Under the hub of a rescue quadcopter, two payload rails carry battery and camera, and four of these pieces hang them from the hub's plate. The rail's axis runs 12.5 mm below the plate; a rubber bush round the rail, 14 mm outside and 6 mm long, sits in the piece, and two M3 screws come down through the plate 10 mm either side of the axis, reaching 6.5 mm below it. In a hard landing the battery pulls down with 121 N; it is lifted in beneath, so nothing may reach more than 14 mm below the axis, and 200 a year must last in salt spray.

The load is light: 121 N over two ring sides of 3 × 6 mm is 3.4 MPa. Bush, screws and headroom shape the piece instead.

It is 6 mm thick, the bush's length, so it can be milled in outline from flat 6061-T6 bar, then drilled, tapped and anodised. A 14 mm bore with 0.4 mm chamfers lets the rubber enter without being cut.

Round the bore runs a ring of 10 mm outer radius. It stays 4 mm inside the limit for the battery. Above it, a block 28 mm wide lies flat against the plate and takes the screws, with a 2.5 mm radius where block and ring meet.

The threads are 7.5 mm deep, in holes drilled 9 mm so that the tap has room. At their bottom, 2.2 mm of metal remains to the bore.

The model, in CadQuery:

```python
"""Rail hanger."""

import cadquery as cq

M3 = 3
TAP_SPARE = 1.5  # a blind hole runs three pitches past its thread
HANGER_T = 6
HANGER_DROP = 12.5
HANGER_W = 28
HANGER_R = 10
HANGER_BORE, HANGER_PITCH, HANGER_THREAD, HANGER_EDGE, HANGER_ROOT_R = 14, 20, 7.5, 0.4, 2.5
BOTH = (-1, 1)

hanger = (
    cq.Workplane("XZ")
    .moveTo(-HANGER_R, 0)
    .threePointArc((0, -HANGER_R), (HANGER_R, 0))
    .lineTo(HANGER_W / 2, 0)
    .lineTo(HANGER_W / 2, HANGER_DROP)
    .lineTo(-HANGER_W / 2, HANGER_DROP)
    .lineTo(-HANGER_W / 2, 0)
    .close()
    .moveTo(0, 0)
    .circle(HANGER_BORE / 2)
    .extrude(HANGER_T / 2, both=True)
)
hanger = (
    hanger.edges("|Y")
    .filter(lambda e: abs(e.Center().z) < 1e-6 and abs(abs(e.Center().x) - HANGER_R) < 1e-6)
    .fillet(HANGER_ROOT_R)
)
hanger = hanger.edges("|Y").edges("<X or >X").fillet(1)
hanger = (
    hanger.edges("%CIRCLE")
    .filter(lambda e: abs(e.radius() - HANGER_BORE / 2) < 1e-6)
    .chamfer(HANGER_EDGE)
)
hanger = (
    hanger.faces(">Z")
    .workplane(origin=(0, 0, HANGER_DROP))
    .pushPoints([(s * HANGER_PITCH / 2, 0) for s in BOTH])
    .hole(M3, HANGER_THREAD + TAP_SPARE)
)

result = hanger
```
